A cap closes the after end of a toy airboat's propeller shaft. It keeps the shaft from sliding forward out of its pod, and it carries the propeller.

Datum: the pod's flat tail face, with a 2.25 mm hole round the shaft.
- The shaft projects 3.6 mm. Its last 3.1 mm are knurled steel, 1.3 mm across; then it widens to 1.5 mm.
- End float between cap and tail face: 0.3 mm.
- The propeller's hub is 5.3 mm across at its face, which seats 3.1 mm behind the datum. Its bore is 2.85 mm with three ribs that leave 2.7 mm, and 4.9 mm deep.
- The propeller comes off at 15 N, and the cap must then stay on the shaft.
- 0.13 mN m; a 2 N push on a blade, 28 mm off the axis.
- Pressed on by a child. Yearly need: 200,000.

The cap is a row of round steps on one axis. First comes a 3.6 mm hub, wider than the 2.25 mm hole, so it bears on the tail face. A 9.4 mm flange and a 5.2 mm step follow, and the step ends as the propeller's seat. Then comes a 2.8 mm peg, 4.6 mm long with a rounded tip, for the propeller's ribs.

The bore is 3.3 mm deep, so the shaft bottoms in it and sets the 0.3 mm float without a gauge. Three ribs bite on the knurl over 2.4 mm. I count on 30 N there, twice what pulls the propeller off, so the right joint parts first.

A blade push of 2 N at 28 mm bends the peg's root with 56 N mm. Less the bore its modulus is 2.0 mm³, so it sees about 27 MPa, which ABS bears. The part is injection moulded, parted at the flange, with a core pin for the bore. A small lug on the flange is unused here.

The model, in CadQuery:

```python
"""Aft cap. z = 0 is its bored end, 0.3 mm behind the pod's tail face, and +z points aft."""

import cadquery as cq

PLAY, GRIP = 0.05, 0.1  # on the diameter: clearance in the bore, and interference on the ribs' lands
LAND_W = 0.25  # the width of a rib
GRIP_L, RAMP_L = 0.9, 0.4  # the ribs bear on this much of a peg's straight part, behind their ramp
LEAD = 0.3  # lead-in chamfer
POD_LINES = [  # station, half width, height of the back, depth of the belly
    (-17.8, 3.8, 4.1, 3.7),
    (-14, 5.8, 6.6, 5.2),
    (-10, 7.5, 8.8, 6.2),
    (-5, 9.2, 10.7, 7),
    (0, 10, 11.7, 7.4),
    (5, 10.2, 12, 7.4),
    (10, 9.5, 11, 6.9),
    (14, 7.6, 8.7, 5.8),
    (17, 5.3, 6, 4.6),
]
POD_NOSE, POD_TAIL = POD_LINES[0][0], POD_LINES[-1][0]
SHAFT_L = 42
SHAFT_CHAMFER = 0.15
SHAFT_END_D, SHAFT_STEP = 1.3, 0.2  # across the shaft's knurled end, and the length over which it widens behind the knurl
END_FLOAT = 0.3  # at each cap
SHAFT_X = (POD_NOSE + POD_TAIL - SHAFT_L) / 2
CAP_BORE_L = POD_NOSE - END_FLOAT - SHAFT_X  # the shaft bottoms in both caps
KNURL_L = 2.4  # the ribs bite over this length and hold 30 N, twice what pulls the propeller off
CAP_PEG_D = 2.8
CAP_PEG_TIP = 0.9
AFT_CAP = [(3.6, 0.7), (9.4, 1.1), (5.2, 1), (CAP_PEG_D, 4.6)]
PROP_SEAT = sum(length for _, length in AFT_CAP[:-1])
LUG_R = 3.1


def socket(diameter, depth, mouth=LEAD):
    """The room of a socket that runs along +z from its chamfered mouth."""
    r = diameter / 2
    return (
        cq.Workplane("XZ")
        .polyline([(0, 0), (r + mouth, 0), (r, mouth), (r, depth), (0, depth)])
        .close()
        .revolve(360, (0, 0), (0, 1))
    )


def ribbed_socket(peg_d, depth, straight, grip=GRIP_L, mouth=LEAD, play=PLAY):
    """The same with three ribs, which grip the last of a peg whose straight part goes in so far."""
    bore, crest, start = peg_d + play, (peg_d - GRIP) / 2, straight - grip - RAMP_L
    plane = cq.Workplane("XY", origin=(0, 0, start))
    ramp = cq.Solid.makeCone(bore / 2 + 0.02, crest - 0.01, RAMP_L, pnt=cq.Vector(0, 0, start))
    ribs = (
        plane.polarArray(crest, 45, 360, 3)
        .rect(0.4, LAND_W)
        .extrude(depth)
        .cut(plane.circle(crest).extrude(depth))
        .cut(cq.Workplane(obj=ramp))
    )
    return socket(bore, depth, mouth).cut(ribs)


def cap(steps):
    """A shaft cap: round steps along +z from its bored end, the last one the peg."""
    z = 0
    profile = [(0, 0)]
    for diameter, length in steps:
        profile += [(diameter / 2, z), (diameter / 2, z + length)]
        z += length
    profile.append((0, z))
    return (
        cq.Workplane("XZ")
        .polyline(profile)
        .close()
        .revolve(360, (0, 0), (0, 1))
        .edges(">Z")
        .fillet(CAP_PEG_TIP)
        .cut(ribbed_socket(SHAFT_END_D, CAP_BORE_L, CAP_BORE_L - SHAFT_CHAMFER, KNURL_L, SHAFT_STEP))
    )


# a lug on the flange, which the boat does not use
lug = cq.Workplane("XY", origin=(LUG_R, 0, PROP_SEAT - 0.1)).rect(1.8, 1.2).extrude(-1.2)

result = cap(AFT_CAP).union(lug)
```
